Reagent passes from a pump's hose to a second hose through a plastic wall. This fitting joins the two.

- The wall is PVC, 12 mm thick. From the pump side an 8 mm hole goes 8.5 mm deep; a 3 mm hole on the same axis goes through the last 3.5 mm.
- Both hoses are silicone, 2 mm bore and 4 mm outside, and need at least 7 mm of overlap.
- Staff push on and pull off the pump's hose by hand, with less than 50 N and with no tool. The fitting stays in the wall, and the far hose stays on.
- Flow is 1.5 mL a minute of stain, buffer or water. The line is flushed with methanol.
- Yearly need: 1200, at three per machine.

Pushing the pump's hose on and pulling it off load the fitting in opposite directions, and that sets its shape. A 5 mm collar lies on the floor of the 8 mm hole and takes the push. The pull falls on the seat, and so does the push when the far hose is fitted. The seat is 3.08 mm in a 3 mm hole, with a ring groove that the PVC can sink into. Its hold is to be tested.

Each stem is 7.5 mm long and 2.5 mm across, which stretches the hose's bore by a quarter. A cone from 1.8 mm starts the hose, and a groove 0.2 mm deep gives the silicone an edge to settle into. A cone that started at the groove's 2.1 mm would be 0.1 mm wider than the hose's bore, so the hose's end would have to be stretched over a square edge first. The 1.8 mm tip enters the hose freely, and leaves 0.25 mm of metal round the fitting's own bore. With the 1 mm collar, the pump-side stem fills the 8.5 mm recess and ends flush with the wall, out of the way of knocks.

The 1.3 mm bore leaves 0.4 mm of metal under the stems' grooves. Every surface is round about one axis, so it is turned, in 316 for the reagents and methanol.

The part in OpenSCAD (millimetres):

```openscad
// Nipple. z = 0 is the floor of the wall's 8 mm hole, on which the collar lies; +z points away from the pump.

$fn = 96;

NIPPLE_D = 2.5;
NIPPLE_BORE = 1.3;
NIPPLE_GRIP = 7.5;
SEAT_TIGHT = 3.08;
NIPPLE_SEAT = 3.5;
COLLAR_D = 5;
COLLAR_T = 1;
// a barb, half cone and half straight, and the ring groove that hose or plastic sinks into
BARB_L = 2;
BARB_TIP = 1.8;  // enters the hose's 2 mm bore
BARB_STEP = 0.2;
RING_W = 1;

bore = NIPPLE_BORE / 2;
r = NIPPLE_D / 2;
tight = SEAT_TIGHT / 2;
foot = -COLLAR_T - NIPPLE_GRIP;
tip = NIPPLE_SEAT + NIPPLE_GRIP;

function reversed(points) = [for (i = [len(points) - 1 : -1 : 0]) points[i]];

function ring_groove(r, z, way = 1) = [
    [r, z],
    [r - BARB_STEP, z],
    [r - BARB_STEP, z + way * RING_W],
    [r, z + way * RING_W]
];

// (radius, z) points from the barb's tip to the far side of its groove
function barb(tip, way) = concat(
    [[BARB_TIP / 2, tip], [r, tip + way * BARB_L / 2]],
    ring_groove(r, tip + way * BARB_L, way)
);

rotate_extrude()
    polygon(concat(
        [[bore, foot]],
        barb(foot, 1),
        [[r, -COLLAR_T], [COLLAR_D / 2, -COLLAR_T], [COLLAR_D / 2, 0], [tight, 0]],
        ring_groove(tight, (NIPPLE_SEAT - RING_W) / 2),
        [[tight, NIPPLE_SEAT - 0.3], [r, NIPPLE_SEAT]],
        reversed(barb(tip, -1)),
        [[bore, tip]]
    ));
```
